- Fills the window in the top of a pool robot's hinged lid; it is seen from above and must match the lid, which is ABS painted silver.
- Datum: robot centre, y toward the hinge, z from the floor; mm.
- Seat in the lid: a plane at z 222 where y is −17, falling 0.16 per mm toward −y.
- Window edge, x at y: ±64 at −17, ±60 at −50, ±54 at −81, ±43 at −99, ±23 at −105, 0 at −106. The lid's surface there is at z 224, 220, 215, 211, 210, 210.
- Four cups in the seat, 6.6 wide and 7 deep, with 3.2 holes through 2.2 floors: x ±55, y −32 and x ±27, y −94.5.
- The fixed deck has a round tongue, radius 37 about (0, 5), z 221 to 224. The lid swings up about y 18, z 214, and must miss it.
- Sun, pool water, knocks. 20,000 a year.

Moulded ABS matches the lid, so both take the same paint and age alike.

The underside is flat and follows the sloping seat. The top is one shallow arc that meets the lid's surface round the edge. This makes the panel about 2 mm thick at its ends and 3.5 mm in the middle. The edge stands 0.3 mm inside the window.

The hinge end is cut to a 38 mm radius round the deck's tongue. As the lid opens, the panel's lower edge rises 4.6 mm past the tongue and moves 0.7 mm toward it, so I leave a 1 mm gap.

No fixing should show. Four 6.2 mm bosses drop into the cups and take 2.9 mm screws from below. The pilot holes stop about 2 mm under the painted face.

The model, in build123d:

```python
"""Centre panel."""

from math import radians, tan
from build123d import *

SIDES = (-1, 1)
UP = (0, 0, 1)
DRAFT = 0.7  # on walls, ribs and bosses
SEAM = 0.3  # between covers
SMALL_PILOT = 2.3
SMALL_BOSS = 6.2
LID_Y = -17
PANEL_RISE = 0.16
PANEL_Z = 222  # the panel's seat at the seam
PANEL_EDGE = [(64, LID_Y, 224), (60, -50, 220), (54, -81, 215), (43, -99, 211), (23, -105, 210), (0, -106, 210)]
PANEL_SCREWS = [(55, -32), (27, -95.5)]
DECK_Z = 224
OUTLET_Y = 5
TONGUE_R = 37


def lean(height, angle=DRAFT):
    return abs(height) * tan(radians(angle))


def boss(tip, way, d, length, angle=DRAFT):
    """A drafted boss: d across at its tip, and wider along way, toward its root."""
    return Solid.make_cone(d / 2, d / 2 + lean(length, angle), length, Plane(tip, z_dir=way))


def cored(mouth, way, d, depth):
    """A pilot hole, as its tapered core pin leaves it."""
    return Solid.make_cone(d / 2 + 0.05, d / 2 + 0.05 - lean(depth), depth, Plane(mouth, z_dir=way))


def both(places):
    """Places on the right, and their twins on the left."""
    return [(s * x, *rest) for s in SIDES for x, *rest in places]


def inset(half, inward, down=0):
    """A crease moved toward the middle of its U, and down."""
    moved, way = [], 1 if half[-1][1] > half[0][1] else -1
    for k, (x, y, z) in enumerate(half):
        (xa, ya, _), (xb, yb, _) = half[max(k - 1, 0)], half[k + 1] if k + 1 < len(half) else (-half[k - 1][0], *half[k - 1][1:])
        nx, ny = (-1, 0) if k == 0 else tuple(Vector(way * (ya - yb), way * (xb - xa)).normalized())[:2]
        moved.append((x + nx * inward, y + ny * inward, z - down))
    return moved


def level(half, z, rise=0):
    """A crease laid into a plane that is z high at the seam and rises along y."""
    return [(x, y, z + (y - half[0][1]) * rise) for x, y, _ in half]


def creased(halves, ring=False):
    """A solid ruled between U-shaped creases: a band if they close to a ring, else capped flat inside the first and the last."""
    lines = [[*half, *((-x, y, z) for x, y, z in half[-2::-1])] for half in halves]
    edges = [Edge.make_spline(line, parameters=list(range(len(line)))) for line in lines]
    faces = [Face.make_surface_from_curves(a, b) for a, b in zip(edges, edges[1:] + edges[:ring])]
    right, left = [line[0] for line in lines], [line[-1] for line in lines]
    if ring:
        faces += [Face(Wire.make_polygon(end)) for end in (right, left)]
    else:
        faces += [Face(Wire([edges[k], Edge.make_line(left[k], right[k])])) for k in (0, -1)]
        faces.append(Face(Wire.make_polygon(right + left[::-1])))
    return Solid(Shell(faces)).fix()


PANEL_PLANE = Plane((0, LID_Y, PANEL_Z), x_dir=(1, 0, 0), z_dir=(0, -PANEL_RISE, 1))


def panel_places():
    return [PANEL_PLANE.from_local_coords((x, y - LID_Y, 0)) for x, y in both(PANEL_SCREWS)]


front = PANEL_EDGE[-1]
with BuildPart() as panel:
    add(creased([level(inset(PANEL_EDGE, 0.45), PANEL_Z + 5, PANEL_RISE), level(inset(PANEL_EDGE, SEAM), PANEL_Z, PANEL_RISE)]))
    with BuildSketch(Plane.YZ):  # the crown
        with BuildLine():
            crown = ThreePointArc((LID_Y + 2, DECK_Z + 0.4), PANEL_EDGE[2][1:], (front[1] - 2, front[2] - 0.5))
            Polyline(crown @ 1, (front[1] - 2, 240), (LID_Y + 2, 240), crown @ 0)
        make_face()
    extrude(amount=80, both=True, mode=Mode.SUBTRACT)
    add(boss((0, OUTLET_Y, 210), UP, 2 * TONGUE_R + 1.8, 20), mode=Mode.SUBTRACT)
    add([boss((x, y, z - 7), UP, SMALL_BOSS, 8) for x, y, z in panel_places()])
    add([cored((x, y, z - 7), UP, SMALL_PILOT, 7.9) for x, y, z in panel_places()], mode=Mode.SUBTRACT)

result = panel.part
```
